- Carrier board of a small robot: it joins a micro:bit, a battery holder and servo plugs, and stands in the robot's floor.
- Datum: the micro:bit's LED centre; u across, v up the board, which leans back 17 degrees from upright.
- Brass solder-in posts with 4 mm pilots: five at v = -13.3, u = 0, ±11.4, ±21.6 for the micro:bit; two at (±14, -24.3), screwed to the robot's front.
- Battery holder behind: M3 screws at (±14, 0.5); solder pins at (24.2, -7.5) and (-24.2, 8.5).
- Four three-pin headers, 2.54 pitch, at v = 21, u = ±10, ±20.
- Five 5 mm lights and two slide switches go above the micro:bit, whose top is at v = 22.3.
- Side walls 60 apart. Floor slots 6.6 wide at u = ±14; floor top at v = -32.1.
- USB pull: 25 N up along the board, 7.8 mm ahead of the board's middle plane.
- Indoors; 2,000 a year.

This is a two-layer FR4 board, 1.6 mm thick, routed and drilled. The main area is 56 x 58 mm: 2 mm clear of each wall, and 16 mm higher than the micro:bit, which gives room for lights and switches.

Two legs, 7.5 mm wide, run down to the floor. Their ends taper by 2.4 mm a side and enter the slots by 1.8 mm. There they are 6.3 mm wide, so they centre themselves and line the lower posts up with the front screws.

The USB pull is the hard case. It bends each leg with 25 x 7.8 / 2 = 98 N mm. Beside the 4.2 mm post hole 3.3 mm of width is left, so the stress is 98 / (3.3 x 1.6² / 6) = 70 MPa, well within FR4. The legs join the board with 4 mm radii.

Other holes follow their parts: 3.2 mm for M3, 1.2 for battery pins, 1.0 for headers.

The part in CadQuery (millimetres):

```python
"""Shield."""

import math
import cadquery as cq

T = 3
M3_HOLE = 3.2
FLOOR_Z = 15.8  # underside
STACK_AT, STACK_LEAN = (-56.3, 52.5), 17
PCB = 1.6
BIT_BOTTOM = -19.7
RINGS = (-21.6, -11.4, 0, 11.4, 21.6)
RING_V = -13.3
POST_LONG = 7
POST_HOLE = 4.2
SHIELD_WIDE, SHIELD_HIGH, SHIELD_R = 56, 58, 5
SHIELD_N = -PCB - POST_LONG - PCB  # its back
PIN_PITCH = 2.54
PIN_HOLE = 1
HEADERS = [(u, 21) for u in (-20, -10, 10, 20)]  # right wheel, lift, more lights, left wheel; the wider gap in the middle keeps the leads off the pen that the robot draws with
HOLDER_LONG = 52
HOLDER_WALL = 1.6
HOLDER_V = 0.5
HOLDER_SCREWS = [(-14, 0), (14, 0)]
CONTACT_X = HOLDER_LONG / 2 - HOLDER_WALL - 0.2
HOLDER_PINS, HOLDER_PIN_HOLE = [(CONTACT_X, 8), (-CONTACT_X, -8)], 1.2  # plus, minus
STACK_SCREWS = [(-14, -24.3), (14, -24.3)]
LEG_WIDE, LEG_ROOT, LEG_TAPER, LEG_IN = 7.5, 4, 2.4, 1.8  # the shield's legs centre in slots of the floor, and line the posts up with the screws
LEG_END = (FLOOR_Z + T - STACK_AT[1] - SHIELD_N * math.sin(math.radians(STACK_LEAN))) / math.cos(math.radians(STACK_LEAN)) - LEG_IN

HEADER_PINS = [(k * PIN_PITCH, 0) for k in (-1, 0, 1)]
SHIELD_SCREWS = [(u, v + HOLDER_V) for u, v in HOLDER_SCREWS]
BATTERY_PINS = [(u, HOLDER_V - v) for u, v in HOLDER_PINS]  # the holder hangs on the back


def shield_blank():
    legs = (
        cq.Workplane("XY")
        .pushPoints([(u, (LEG_END + BIT_BOTTOM) / 2) for u, _ in STACK_SCREWS])
        .rect(LEG_WIDE, BIT_BOTTOM - LEG_END)
        .extrude(PCB)
        .edges("|Z")
        .edges("<Y")
        .chamfer(LEG_TAPER)
    )
    plate = (
        cq.Workplane("XY", origin=(0, BIT_BOTTOM + SHIELD_HIGH / 2, 0))
        .rect(SHIELD_WIDE, SHIELD_HIGH)
        .extrude(PCB)
        .edges("|Z")
        .fillet(SHIELD_R)
    )
    inner = SHIELD_WIDE / 2 - SHIELD_R - 1
    roots = cq.selectors.BoxSelector((-inner, BIT_BOTTOM - 1, -1), (inner, BIT_BOTTOM + 1, PCB + 1))
    return legs.union(plate).edges("|Z").edges(roots).fillet(LEG_ROOT)


board = (
    shield_blank()
    .pushPoints([*[(u, RING_V) for u in RINGS], *STACK_SCREWS])
    .circle(POST_HOLE / 2)
    .cutBlind(PCB)
    .pushPoints(SHIELD_SCREWS)
    .circle(M3_HOLE / 2)
    .cutBlind(PCB)
    .pushPoints(BATTERY_PINS)
    .circle(HOLDER_PIN_HOLE / 2)
    .cutBlind(PCB)
    .pushPoints([(u + du, v) for u, v in HEADERS for du, _ in HEADER_PINS])
    .circle(PIN_HOLE / 2)
    .cutBlind(PCB)
)

result = board
```
